Four of these blow disinfectant fog out from the top of a robot's mast, so we need 800 a year. Each plugs into a socket in the hub and is bonded there. The socket is a slot with round ends, 43.6 × 16.6 mm, 18 mm deep and straight. Its mouth is 58 mm from the mast's axis, and it points outward and up at 30 degrees.

Each arm carries 1.25 L/s of fog, which should leave at 4 m/s or more. The outlet should be at least 200 mm from the mast's axis, but nothing may reach past 276 mm, the robot's own radius. Some staff will pull on a single arm to raise the mast: reckon with 30 N at its end. The fog is dilute peroxide or hypochlorous acid. The arms are the most visible part of the robot.

At 800 a year, a smooth visible tube pays for a small injection mould. ABS is tough enough for handling, and the shape is drawn so that one straight core forms the whole inside.

The arm is 224 mm long, 18 mm of it in the socket, which brings the outlet to 58 + 206 × cos 30° = 236 mm from the axis. It tapers from 43 × 16 mm to 35 × 12 mm. The taper does two jobs. It gives the long core about half a degree of draft on the flat sides and one degree on the edges. It also narrows the outlet to 263 mm², so 1.25 L/s leaves at 4.7 m/s.

The wall is 1.6 mm throughout, so it cools evenly. With 30 N at the end, the bending moment at the socket's mouth is at most 30 × 206 = 6.2 N m, or about 8 MPa.

CAD program (CadQuery, mm):

```python
"""Spray arm."""

import cadquery as cq

ARM_L = 206
ARM_IN = 18
ARM_WALL = 1.6
ARM_ROOT = (43, 16)
ARM_TIP = (35, 12)


def arm_body(grow, start, end):
    """The arm's flat taper between two places along it, which count from the socket's mouth."""

    def size(z):
        share = (z + ARM_IN) / (ARM_L + ARM_IN)
        return [root + (tip - root) * share + 2 * grow for root, tip in zip(ARM_ROOT, ARM_TIP)]

    return (
        cq.Workplane("XY", origin=(0, 0, start))
        .slot2D(*size(start))
        .workplane(offset=end - start)
        .slot2D(*size(end))
        .loft(ruled=True)
    )


def make_spray_arm():
    return arm_body(0, -ARM_IN, ARM_L).cut(arm_body(-ARM_WALL, -ARM_IN, ARM_L))


result = make_spray_arm()
```
